- Holds nine harness sockets upright inside a robot's arm, so that each motor, resolver, sensor and brake can be unplugged on its own.
- Datum: midway between two M3 screws, 40 apart across the arm, that stand 4 mm up through the floor; x toward the tool.
- Sockets snap into a 1.9 mm panel and take their plugs from +x. Bodies, width x height: three motor 11.4 x 11.4, three resolver 14.5 x 8.8, two sensor 5.8 x 11.5, one brake 5.8 x 8.5.
- Two of the motor leads arrive along the right wall, two of the resolver leads along the left.
- Air tubes and a signal cable cross the middle, within 17 of the centre line and from 25 above the floor.
- Room: it is lowered through an opening 76 wide; a lid lies 58 above the floor. A D-sub socket hangs from the lid to 52.3 above the floor, 5 to 17 ahead of the screws and within 21 of the centre line.
- Each plug goes home with about 15 N.
- 1,200 a year.

The sockets fix the sheet at 1.9 mm. It is DC01, laser cut with its windows, bent once, tapped and zinc plated.

The leads suggest the layout: three motor sockets in a column on the right, three resolver sockets on the left, both 28 mm from the centre and 14 mm apart in height. The brake and sensor sockets fill the bottom row between them. Above that row the middle is cut away, 36.4 mm wide from 22.8 mm up, and the air tubes pass there.

With a 2.5 mm rim the upright is about 75.6 mm wide and 50.7 mm high, so it just passes the opening and stays 1.6 mm under the D-sub socket in the lid.

Beside the resolver windows only 2.45 mm of sheet remains on each side. A 15 N push on the top socket bends it there with 15 x 18.5 / 2.95 = 94 MPa.

The 16 mm foot lies behind the upright, under the sockets, and is tapped for the two screws, so no loose nuts are needed.

CAD program (build123d, mm):

```python
"""Arm bracket. The origin lies on the floor at the upright's front face, 10 mm ahead of the brief's datum."""

from collections import namedtuple
from types import SimpleNamespace as Sizes
from build123d import *

PITCH = {3: 0.5, 4: 0.7, 5: 0.8, 6: 1.0, 8: 1.25}
Family = namedtuple("Family", "name w h plug socket depth key line")  # a plug's section and length, the socket's length and depth, the key's place, the line's diameter
FAMILIES = {"Motor": Family("4 poles at 4.2 mm, 600 V 9 A", 9.6, 9.6, 19.6, 24, 9.6, 2, 3.2),
            "Resolver": Family("8 poles at 3 mm, 250 V 5 A", 12.7, 7, 14, 17, 7, -3, 3),
            "Sensor": Family("3 poles at 3 mm, 250 V 5 A", 4, 9.7, 14, 17, 7, 1, 2),
            "Brake": Family("2 poles at 3 mm, 250 V 5 A", 4, 6.7, 14, 17, 7, -1, 2)}
SOCKET = Sizes(wall=0.9, mouth=6, flange=1, flange_t=1.5, barb=0.5, play=0.2)
BRACKET = Sizes(t=1.9, bend=2, foot=16, screw_x=10, screw_y=20, rim=2.5, grip=6)
ARM_BRACKET = Sizes(x=130, side=28, pitch=12, rows=(14.5, 28.5, 42.5))
Circuit = namedtuple("Circuit", "cable arm bundle", defaults=(None, None))
CIRCUITS = {
    (1, "Motor"): Circuit(1),
    (2, "Motor"): Circuit(1, (-ARM_BRACKET.side, 0), (7.9, 219)),
    (3, "Motor"): Circuit(2, (-ARM_BRACKET.side, 1), (7.9, 243)),
    (4, "Motor"): Circuit(2, (-ARM_BRACKET.side, 2), (7.9, 267)),
    (1, "Resolver"): Circuit(3),
    (2, "Resolver"): Circuit(4, (ARM_BRACKET.side, 0), (7.9, 141)),
    (3, "Resolver"): Circuit(5, (ARM_BRACKET.side, 1), (7.9, 117)),
    (4, "Resolver"): Circuit(6, (ARM_BRACKET.side, 2), (7.9, 93)),
    (1, "Sensor"): Circuit(3),
    (2, "Sensor"): Circuit(4, (ARM_BRACKET.pitch, 0), (4, 110)),
    (3, "Brake"): Circuit(5, (-ARM_BRACKET.pitch, 0), (4, 250)),
    (4, "Sensor"): Circuit(6, (0, 0), (0, 0)),
}
HIGH = (Align.CENTER, Align.CENTER, Align.MAX)
Holes = namedtuple("Holes", "name face spots d depth pitch blind head sunk", defaults=(0, False, 0, 0))


def above(z):
    return Plane.XY.offset(z)


def tapped(name, face, spots, d, depth, blind=False, pitch=None):
    return Holes(name, face, spots, d, depth, pitch or PITCH[d], blind)


def drill(*groups):
    """Cuts groups of holes into the part that is being built."""
    for h in groups:
        with Locations(*[h.face.location * Pos(u, v) for u, v in h.spots]):
            Cylinder(h.d / 2, h.depth, align=HIGH, mode=Mode.SUBTRACT)
            if h.blind:
                Cylinder((h.d - (h.pitch or 0.2)) / 2, h.depth + (2 * h.pitch or 1), align=HIGH, mode=Mode.SUBTRACT)
            if h.head:
                Cylinder(h.head / 2, h.sunk, align=HIGH, mode=Mode.SUBTRACT)


def bracket_spots(x):
    return [(x, s * BRACKET.screw_y) for s in (-1, 1)]


ARM_SOCKETS = {key: (c.arm[0], ARM_BRACKET.rows[c.arm[1]]) for key, c in CIRCUITS.items() if c.arm}
BRACKET_HOLES = tapped("screws", above(BRACKET.t), bracket_spots(-BRACKET.screw_x), 3, BRACKET.t)


def socket_section(family, more=0.0):
    return [size + 2 * (SOCKET.wall + more) for size in (FAMILIES[family].w, FAMILIES[family].h)]


def bracket_face(sockets, low):
    """A bracket's upright from the height low, with its windows. The arm's is cut down in the middle, where the air tubes pass."""
    corners = [(abs(y) + w / 2 + BRACKET.rim, z + h / 2 + BRACKET.rim) for (_, family), (y, z) in sockets.items() for w, h in [socket_section(family)]]
    half, top = (round(max(c[k] for c in corners), 1) for k in (0, 1))
    with BuildSketch() as face:
        with Locations((0, low)):
            Rectangle(2 * half, top - low, align=(Align.CENTER, Align.MIN))
        if sockets is ARM_SOCKETS:
            with Locations((0, ARM_BRACKET.rows[0] + socket_section("Sensor")[1] / 2 + BRACKET.rim)):
                RectangleRounded(2 * (2 * ARM_BRACKET.side - half), top, 2, align=(Align.CENTER, Align.MIN), mode=Mode.SUBTRACT)
        fillet(face.vertices().group_by(Axis.Y)[-1], 2)
        for (_, family), spot in sockets.items():
            with Locations(spot):
                Rectangle(*socket_section(family, SOCKET.play / 2), mode=Mode.SUBTRACT)
    return face.sketch


sockets = ARM_SOCKETS

b, outer = BRACKET, BRACKET.bend + BRACKET.t
upright = bracket_face(sockets, outer)
with BuildPart() as body:
    with BuildSketch(Plane.XZ) as side:
        Polygon((-b.foot, 0), (0, 0), (0, outer + 1), (-b.t, outer + 1), (-b.t, b.t), (-b.foot, b.t), align=None)
        for corner, radius in (((0, 0, 0), outer), ((-b.t, b.t, 0), b.bend)):
            fillet(side.vertices().sort_by_distance(corner)[0], radius)
    extrude(amount=upright.bounding_box().size.X / 2, both=True)
    extrude(Plane.YZ * upright, b.t, dir=(-1, 0, 0))
    drill(BRACKET_HOLES)

result = body.part
```
